In a spindle with automatic tool change, disc springs pull the tool's collet shut through a drawbar. The nut at the drawbar's rear end takes their force. Positions run rearward from the springs' rear face.

- Drawbar: 3.8 mm shoulder at 0, M3 thread from 1.3 to 6 mm. An earthing carbon rubs on the centre of its end at 6 mm, which must stay bare.
- Springs: 8 mm outside, 4.2 mm inside. They press with 294 N when clamped and 420 N when released, and lie flat after 1.4 mm of travel.
- Spring cup: turns with the nut. Its bore is 8.02 mm; from 2.5 to 5 mm a slot 7.1 mm wide crosses its 12.5 mm end.
- Release pad: flat face, 13 mm across, at 6.5 mm. At standstill it pushes the nut 0.8 mm forward.
- Screwing in a collet puts up to 0.5 Nm on the drawbar, which must not turn in the cup.
- Speed is up to 80,000 rpm, and 1,000 are needed a year.

The nut is a plug with a wider head. The plug is 8 mm across and fits the cup's 8.02 mm bore, which keeps the drawbar's end centred at speed.

The head is 10.5 mm across with two flats 7 mm apart, and sits in the cup's 7.1 mm slot. It keys the drawbar: 0.5 Nm over the 7.8 mm between its corners is 64 N. The flats are opposite each other, so they do not upset the balance.

The head's underside stands at 3.6 mm, 1.1 mm behind the slot's floor. That allows the 0.8 mm release and stops the nut before the springs go flat at 1.4 mm.

The M3 thread runs right through and ends level with the drawbar at 6 mm, so the carbon reaches the bar. It engages for 4.7 mm; 294 N shears it with about 294 / (pi x 2.5 x 4.7 / 2) = 16 MPa. It goes on with locking compound, since unscrewing a collet would otherwise turn the drawbar out of the nut; the compound must be kept off the bar's end, where the carbon rubs.

It is turned from 42CrMo4, milled, hardened to 48 HRC against the pad's knocks and the springs' edges, and ground.

The part in FreeCAD (millimetres):

```python
"""Drawbar nut."""

import FreeCAD as App
import Part
from FreeCAD import Vector

M3 = (3, 0.5)
RELIEF = 1
BEARING_B = 6
PILOT_L = 3
Z_REAR_BEARING = 109
Z_CUP = Z_REAR_BEARING + BEARING_B
Z_REAR_THREAD = Z_CUP + PILOT_L + RELIEF
DISC_OD = 8
DISC_T = 0.4
DISC_CONE = 0.1
DISC_PAIRS = 14
SEAT_T = 1.4  # ring between the shaft's end and the springs, ground to set their 294 N
CUP_D = 10.5
NUT_L = 6
NUT_AF = 7
Z_SHAFT_END = Z_REAR_THREAD + 4.5
Z_DISCS = Z_SHAFT_END + SEAT_T
Z_NUT = Z_DISCS + DISC_PAIRS * (2 * DISC_T + DISC_CONE)
Z_CUP_END, NUT_TRAVEL = Z_NUT + 2.5, 1.1
Z_NUT_HEAD = Z_CUP_END + NUT_TRAVEL

head_z = Z_NUT_HEAD - Z_NUT
head_l = NUT_L - head_z

# Head, with its rear edge chamfered and two flats
head = Part.makeCylinder(CUP_D / 2, head_l, Vector(0, 0, head_z))
rear_edge = [e for e in head.Edges if abs(e.CenterOfMass.z - NUT_L) < 1e-6]
head = head.makeChamfer(0.2, rear_edge)
flats = Part.makeBox(NUT_AF, 20, head_l, Vector(-NUT_AF / 2, -10, head_z))
head = head.common(flats)

# Shank (the plug behind the springs), and the bore
shank = Part.makeCylinder(DISC_OD / 2, head_z)
bore = Part.makeCylinder(M3[0] / 2, NUT_L + 2, Vector(0, 0, -1))
nut = shank.fuse(head).removeSplitter().cut(bore)

result = nut
Part.show(result)
```
